To close one pole of a motor contactor, a moving bridge joins two fixed contacts and carries 9 A at 400 V, for half a million starts. It sits in a window through a carrier 7.5 mm thick; measured forward from the window's rear sill, where the bridge rests, the window is 5.0 mm wide up to 2.9 mm and 6.4 mm wide from there to its end at 6.5 mm, against which a spring (4 mm outside, 3.3 mm inside) pushes the bridge back with 1.8 N at first touch and 2.6 N at the end. Tips of 4 mm diameter, welded on its rear face, meet fixed tips 9.2 mm to each side of the carrier's middle after 3 mm of travel, and the carrier then moves on by 1.2 mm; the arc chamber is 28 mm long and reaches at least 4.6 mm to each side of the pole's middle, the cabinet reaches 50 °C, and three poles make 3,000,000 bridges a year.

No wire is clamped to the bridge to draw off its heat, so I make it of copper, blanked from 1.2 mm strip.

It is 23.6 mm long, which leaves 0.6 mm of copper beyond each tip and 2.2 mm to the chamber's end walls. The ends are 6 mm wide and pass only the front of the window. The waist is 4.6 mm wide, so it drops into the narrow part with 0.2 mm on each side. Its shoulders then keep the bridge from sliding out lengthwise.

A boss of 2.8 mm diameter, half sheared 0.6 mm out of the strip, centres the spring so that both tips get the same force. It needs no extra piece.

The waist at the boss is the weakest place. Counting half the thickness there, (4.6 − 2.8) × 1.2 + 2.8 × 0.6 = 3.8 mm², or 2.3 A/mm² at 9 A. Bending is 2.6 × 18.4 / 4 = 12 N mm, under 30 MPa even without the boss.

The part in CadQuery (millimetres):

```python
"""Power bridge."""

import cadquery as cq

CARRIER_Y = 3.75
POWER_BRIDGE = dict(t=1.2, waist=4.6, wide=6, reach=11.8)
CORNER = 0.5


def symmetric(half):
    """A closed outline from its right half."""
    return [*half, *((-x, y) for x, y in reversed(half))]


def bridge_outline(t, waist, wide, reach):
    neck = CARRIER_Y + 0.05
    end = [(waist / 2, neck), (wide / 2, neck + 0.5), (wide / 2, reach)]
    return symmetric([*((x, -y) for x, y in reversed(end)), *end])


def make_bridge(t, waist, wide, reach):
    d = waist - 1.5 * t
    return (
        cq.Workplane("XY")
        .polyline(bridge_outline(t, waist, wide, reach))
        .close()
        .extrude(t)
        .edges("|Z")
        .fillet(CORNER)
        # half-sheared spring boss
        .faces(">Z")
        .workplane()
        .circle(d / 2)
        .extrude(t / 2)
        .faces("<Z")
        .workplane()
        .circle(d / 2)
        .cutBlind(-t / 2)
    )


result = make_bridge(**POWER_BRIDGE)
```
